This board closes the rear of a musical jewelry box, carries its clockwork movement and hinges, and should pass on the sound. Positions are in mm from the middle of its lower edge, right and up, seen from inside.

- Height 66.4. Side boards 106.6 apart, each with a rebate 1.5 deep to receive it.
- Floor: 4 thick, underside at height 0, reaching 1.5 past this board's inner face.
- Ledge: 4 thick, underside at 60.6, reaching 1 past the inner face. It is lowered in from above after the movement and needs a seat.
- Movement, on the inner face: three M2.5 screws from outside at (26.5, 11.6), (-10.6, 46.1) and (11.8, 51.1).
- Winding stem, 5.4 in diameter, turning at (0, 20.1) with up to 0.2 N m.
- Hinge rivets of 2 mm at height 57.1, at ±35 and ±45.
- The outside gets a glued covering.
- 50,000 a year, dry room.

The winding torque is the main load. The stem runs free in its hole, so the torque acts about the middle of the three screws, which sit 30, 22 and 15 mm from it. The farthest takes the most, 200 x 30 / (30² + 22² + 15²) = 3.7 N, which MDF bears easily. A 4 mm board is enough, and it is thin enough to sound with the movement. It measures 109.6 x 66.4 mm, to fill the sides' rebates.

Two rebates, both 1.5 mm deep, run along the inner face. The lower one, 4 mm high, takes the floor. The upper one starts at 60.6 mm and is open to the top edge, so the ledge drops in last and rests on its step. That leaves a rim of 2.5 mm.

All holes go straight through: 8 mm for the stem, with 1.3 mm of room all round; 2.9 mm for the movement's screws, so that three of them find their threads; 2.1 mm for the rivets. Everything is routed from one face, so the board is clamped once.

CAD program (OpenSCAD, mm):

```openscad
// Back.

$fn = 96;

WIDTH = 115;
SEAM = 67;
SKIN = 0.2;
BOARD = 4;
REBATE = 1.5;
OUT = WIDTH / 2 - SKIN;  // middle to the boards' outer faces
IN = OUT - BOARD;
HOUSED = 2 * (IN + REBATE);
FOOT = 2 * SKIN;  // the boards stand on the wrap's turn-in and the bottom sheet
WALL_H = SEAM - SKIN - FOOT;
LEDGE_Z = 61;
HINGE_X = 40;
HINGE_HOLES = [-5, 5];
HINGE_DROP = 9.5;
RIVET_D = 2;
KEY_Z = 20.5;  // the winding shaft's height in the case
MOUNTS = [[-8.5, -26.5], [26, 10.6], [31, -11.8]];

HINGE_FIXINGS = [for (s = [-1, 1], dx = HINGE_HOLES) [s * HINGE_X + dx, SEAM - HINGE_DROP]];
BACK_HOLES = concat(
    [[0, KEY_Z, 8]],
    [for (m = MOUNTS) [-m[1], KEY_Z + m[0], 2.9]]
);  // key and movement screws

eps = 0.01;

module hole(x, z, d) {
    translate([x, z - FOOT, -eps])
        cylinder(d = d, h = BOARD + 2 * eps);
}

module back() {
    difference() {
        translate([-HOUSED / 2, 0, 0])
            cube([HOUSED, WALL_H, BOARD]);

        // seats floor and ledge
        for (y = [[-eps, BOARD], [LEDGE_Z - FOOT, WALL_H + eps]])
            translate([-HOUSED / 2 - eps, y[0], BOARD - REBATE])
                cube([HOUSED + 2 * eps, y[1] - y[0], REBATE + eps]);

        for (p = HINGE_FIXINGS)
            hole(p[0], p[1], RIVET_D + 0.1);
        for (h = BACK_HOLES)
            hole(h[0], h[1], h[2]);
    }
}

back();
```
